Wanted: the small gear on the shaft of a levelling motor in a balance. There are two motors in each balance and 4,000 balances a year, so 8,000 pieces.

The shaft points down. Take its tip as z = 0. Its last 6 mm are 5 mm across with two flats, 3 mm apart; above that it is fully round. A fixed post ends 0.5 mm below the tip. The mating gear is of acetal, with 24 teeth of module 0.8 and a pressure angle of 20°, on an axis 15.3 mm away. It is 8 mm wide and slides along its axis as it turns: its underside moves between z = −5 and +1 mm.

The motor gives 34 N mm, in both directions, for a few seconds at a time. No oil reaches the teeth.

Fourteen teeth of module 0.8 fit the axis distance, with 0.1 mm to spare. Each tooth is also 0.08 mm thinner than nominal. Together this gives 0.23 mm of backlash, so the pair cannot bind.

It is moulded in PA6. Nylon against acetal wears less when dry than acetal against itself.

The width is 6 mm, the full length of the flats. At the gear's lowest position only 3 mm of the teeth meet. The tooth force is 34 / 5.6 = 6 N, which makes about 9 MPa at the root, low for nylon.

The bore repeats the shaft's two flats, 0.06 mm tighter, and is pressed on. At least 2.1 mm of wall remains under the teeth. If the press fit relaxes, the post below lets the pinion drop by only 0.5 mm, and it goes on driving. A plain solid form is enough at this size.

The part in CadQuery (millimetres):

```python
"""Pinion."""

import math
import cadquery as cq

MODULE = 0.8
PINION_TEETH = 14
PINION_W = 6


def teeth(count):
    """Involute outline, 20 degrees, a tooth on +x; the pair has 0.23 of backlash."""
    pitch = MODULE * count / 2
    base, tip, root = pitch * math.cos(math.radians(20)), pitch + MODULE, pitch - 1.25 * MODULE
    involute = lambda r: math.tan(math.acos(base / r)) - math.acos(base / r)
    half = lambda r: (math.pi * MODULE / 2 - 0.08) / (2 * pitch) + involute(pitch) - involute(max(r, base))
    polar = lambda r, a: (r * math.cos(a), r * math.sin(a))
    step = 2 * math.pi / count
    outline = cq.Workplane("XY").moveTo(*polar(root, -half(root)))
    for a in (k * step for k in range(count)):
        outline = (
            outline.lineTo(*polar(base, a - half(base)))
            .threePointArc(polar(pitch, a - half(pitch)), polar(tip, a - half(tip)))
            .lineTo(*polar(tip, a + half(tip)))
            .threePointArc(polar(pitch, a + half(pitch)), polar(base, a + half(base)))
            .lineTo(*polar(root, a + half(root)))
            .lineTo(*polar(root, a + step - half(root)))
        )
    return outline.close()


def two_flats(d, across_flats, length):
    flats = cq.Workplane("XY").rect(across_flats, 2 * d).extrude(length)
    return cq.Workplane("XY").circle(d / 2).extrude(length).intersect(flats)


result = teeth(PINION_TEETH).extrude(PINION_W).cut(two_flats(4.94, 2.94, PINION_W))
```
